This part closes the fixed end of a vacuum switch, joining an alumina tube to a copper terminal stem, vacuum-tight at both. Measured outwards from the tube's end land (48.6 to 54 mm diameter), a 48.2 mm pilot reaches 2 mm back into the part, the underside of the stem's 44.5 mm flange lies at 7.0 mm, and the stem's 22 mm boss runs on to a terminal bar at 16.6 mm; each joint takes a 0.1 mm layer. The assembly is heated once to about 820 °C in vacuum, after which the part holds the tube on its stem against atmospheric pressure and handling, while contact force bypasses it; 20,000 are needed a year.

The difficulty is cooling: copper shrinks about 0.4 mm more than alumina across this seam. I use oxygen-free copper, soft after heating, and let the rim yield.

The part is a cup drawn from 1.5 mm sheet, 50.5 mm across and 8.5 mm high. That thickness suits the floor, which holds the tube on its stem, but is stiff for the seam. The last 2.5 mm of the rim is therefore bored to 48.5 mm. This leaves a 1 mm wall standing on edge on the land, and 0.3 mm of play round the pilot.

The outer corner has a 3 mm radius and the inner one 1.5 mm, so the flat floor inside is 44.5 mm across and backs on to the whole stem flange. The pierced hole is 22.2 mm, which centres the boss with 0.2 mm of play for the brazed joint. The rim is faced after drawing, so that it meets the ceramic evenly.

The model, in CadQuery:

```python
"""Fixed cap. Copper cup; its rim is bored thin, to fit the insulator's pilot and to yield as the braze cools."""

import cadquery as cq

CAP_D = 50.5
CAP_R = 3
FIXED_CAP_H = 8.5
FIXED_CAP_T, MOVING_CAP_T, RIM_L = 1.5, 1, 2.5
PRESSED_PLAY = 0.2
BOSS_D = 22
FIXED_CAP_HOLE = BOSS_D + PRESSED_PLAY
RIM_BORE = CAP_D - 2 * MOVING_CAP_T


def fixed_cap_form(inset):
    return (
        cq.Workplane("XY", origin=(0, 0, inset))
        .circle(CAP_D / 2 - inset)
        .extrude(FIXED_CAP_H - inset)
        .faces("<Z")
        .edges()
        .fillet(CAP_R - inset)
    )


def drawn_shell(form, thickness, hole):
    """A drawn cup with its pierced floor on z = 0 and its mouth up."""
    floor_hole = cq.Workplane("XY").circle(hole / 2).extrude(thickness)
    return form(0).cut(form(thickness)).cut(floor_hole)


cap = (
    drawn_shell(fixed_cap_form, FIXED_CAP_T, FIXED_CAP_HOLE)
    .copyWorkplane(cq.Workplane("XY", origin=(0, 0, FIXED_CAP_H)))
    .hole(RIM_BORE, RIM_L)
)

result = cap
```
